- Function: joins a brass wheel to the next stage of a servo gearbox and is the bearing for both.
- Datum: underside of the brass wheel's web, heights upwards.
- Brass wheel: plain bore 3.6 mm through a web 1.85 mm thick. The joint carries 0.18 N m.
- Fixed pin through the centre: hardened, 1.5 mm.
- Thrust faces: 0.05 mm below the datum and 4.3 mm above it.
- Driven wheel: steel, 35 teeth, module 0.4, 25°, shift −0.2, 9.0 mm away, face from 2.2 to 4.2 mm. Tooth play 0.024 mm, half from each gear.
- Duty: 90 N at the teeth when stalled, both directions; up to 480 rpm; greased once for life.
- Yearly need: 50,000.

With 35 teeth opposite at 9.0 mm, this gear gets 10 teeth and a shift of +0.2. Each of its teeth works 3.5 times as often as the wheel's, under 90 N, so it is case-hardened 16MnCr5.

The teeth are hobbed along the whole length. The lower 1.85 mm is first turned down to 3.64 mm, which leaves short stubs above the 3.16 mm root. Pressed into the 3.6 mm brass bore, these hard stubs bite in and carry the torque without a key. The shoulder above them sets the depth.

The full teeth are 2.35 mm long and cover the driven wheel's face. Total length is 4.2 mm, which leaves 0.15 mm of end play.

The bore is 1.53 mm and runs directly on the pin, with 0.8 mm of steel left under the roots.

The part in FreeCAD (millimetres):

```python
"""Second pinion."""

import FreeCAD as App
import Part
from FreeCAD import Vector
from math import acos, cos, pi, radians, sin, tan

lead_in = 0.3
module, count, shift, pressure_angle = 0.4, 10, 0.2, 25
backlash = 0.012  # comes off each tooth
face_gap = 0.35  # between wheels that pass over each other; their axial play takes 0.2 of it at most
tight = 0.04
broken = 0.1
running_d = 1.53
second_bore = 3.6
drum_web = 1.85
third_face = 2.0
second_pinion_l = face_gap + third_face

tip_d = module * (count + 2 + 2 * shift)
root_d = module * (count - 2.5 + 2 * shift)


def turned(profile):
    """Revolves a closed profile of (radius, height) points about Z."""
    points = [Vector(r, 0, z) for r, z in profile]
    section = Part.Face(Part.makePolygon(points + points[:1]))
    # the seam lies in a gap between two teeth, so that it splits no tooth
    section.rotate(Vector(0, 0, 0), Vector(0, 0, 1), 180 / count)
    return section.revolve(Vector(0, 0, 0), Vector(0, 0, 1), 360)


def polar(r, angle):
    return Vector(r * cos(angle), r * sin(angle), 0)


def half_tooth(r):
    """Half the angle that an involute tooth fills at the radius r."""
    pressure = radians(pressure_angle)
    roll = acos(min(module * count / 2 * cos(pressure) / r, 1))
    thickness = pi / 2 + 2 * shift * tan(pressure) - backlash / module
    return thickness / count + tan(pressure) - pressure - tan(roll) + roll


def cut_teeth(body, length):
    """Cuts the gaps of an involute gear; one tooth points along +X."""
    root, out = root_d / 2, tip_d / 2 + 0.05 * module
    start = max(root, module * count / 2 * cos(radians(pressure_angle)))
    middle = (start + out) / 2

    def flank(k, r, side):
        return polar(r, 2 * pi * k / count + side * half_tooth(r))

    edges = []
    for k in range(count):
        if start > root:
            edges.append(Part.makeLine(flank(k, root, -1), flank(k, start, -1)))
        edges.append(Part.Arc(flank(k, start, -1), flank(k, middle, -1), flank(k, out, -1)).toShape())
        edges.append(Part.makeLine(flank(k, out, -1), flank(k, out, 1)))
        edges.append(Part.Arc(flank(k, out, 1), flank(k, middle, 1), flank(k, start, 1)).toShape())
        if start > root:
            edges.append(Part.makeLine(flank(k, start, 1), flank(k, root, 1)))
        edges.append(Part.makeLine(flank(k, root, 1), flank(k + 1, root, -1)))
    gear = Part.Face(Part.Wire(edges)).extrude(Vector(0, 0, length))
    return body.common(gear)


def pinion_profile(wheel_bore, spigot_l, length, lead=lead_in):
    """The spigot keeps stubs of the teeth, which bite into the wheel's plain bore."""
    r, spigot, out, top, c = running_d / 2, (wheel_bore + tight) / 2, tip_d / 2, spigot_l + length, broken
    return [(r, lead), (r + lead, 0), (spigot - lead / 2, 0), (spigot, lead), (spigot, spigot_l), (out, spigot_l), (out, top - c), (out - c, top),
            (r + lead, top), (r, top - lead)]


pinion = turned(pinion_profile(second_bore, drum_web, second_pinion_l))
pinion = cut_teeth(pinion, drum_web + second_pinion_l)

result = pinion
Part.show(result)
```
